The end covers of a load-carrying vehicle are thin sheet walls that hang past the edge of the floor plate. Where the deck is screwed to a cover, the wall must stand on the floor so that deck loads do not hang on its side screws.

- Datum: the wall's inner face and the floor's top face, which meet at a right angle.
- The wall is 1.5 mm steel and runs down to the floor's underside. The floor's edge stops 1.5 mm short of it.
- The deck screw is directly above, 20.5 mm inside the wall.
- Downward load: up to 450 N from a crate's corner.
- The front cover is lowered into place from above and lifted off again for repairs. The rear one is lowered 16 mm behind its place and slid forward, since charging contacts stand 14 mm out through its wall; it comes off the same way in reverse.
- Four per vehicle, 1,200 a year.

The foot goes with the cover and only rests on the floor, so the front cover still lifts straight off, and the rear one can slide back on its feet before it is lifted. A small angle does it: one leg is spot welded to the wall, the other stands on the floor.

It is laser-cut from 2 mm DC01 with one air bend, 30 mm wide, with both legs 20 mm long. The upright leg gives the spot welds room. The level leg bears on the floor for 16 mm, from the end of the bend's 4 mm outside radius inward, so it clears the gap at the floor's edge.

The upright leg lies flat against the wall, so the load comes down less than 5 mm outside the contact with the floor. At the bend, 450 N × 4.75 mm over a section modulus of 20 mm³ gives 107 MPa, which the sheet bears. The 2 mm inside radius suits the sheet's thickness. There are no holes, since nothing is screwed here.

The model, in build123d:

```python
"""Cover foot."""

import math
from build123d import *

BRACKET_T = 2
FOOT_W = 30
FOOT_LEG = 20
SHEET_BEND = 2


def bent_strip(line, thickness, radius):
    """The section of a sheet that is bent along a centre line, with the inside radius given."""
    points = [Vector(*p) for p in line]
    ways = [(b - a).normalized() for a, b in zip(points, points[1:])]
    normals = [Vector(-w.Y, w.X) for w in ways]
    mitres = [(a + b) / (1 + a.dot(b)) * thickness / 2 for a, b in zip(normals[:1] + normals, normals + normals[-1:])]
    with BuildSketch() as strip:
        Polygon(*[p - m for p, m in zip(points, mitres)], *[p + m for p, m in zip(points, mitres)][::-1], align=None)
        for point, mitre, before, after in zip(points[1:], mitres[1:], ways, ways[1:]):
            inward = math.copysign(1, before.cross(after).Z)
            fillet(strip.vertices().sort_by_distance(point + mitre * inward)[0], radius)
            fillet(strip.vertices().sort_by_distance(point - mitre * inward)[0], radius + thickness)
    return strip.sketch


middle = BRACKET_T / 2
with BuildPart() as foot:
    with BuildSketch(Plane.XZ):
        add(bent_strip([(-FOOT_LEG, middle), (-middle, middle), (-middle, FOOT_LEG)], BRACKET_T, SHEET_BEND))
    extrude(amount=FOOT_W / 2, both=True)

result = foot.part
```
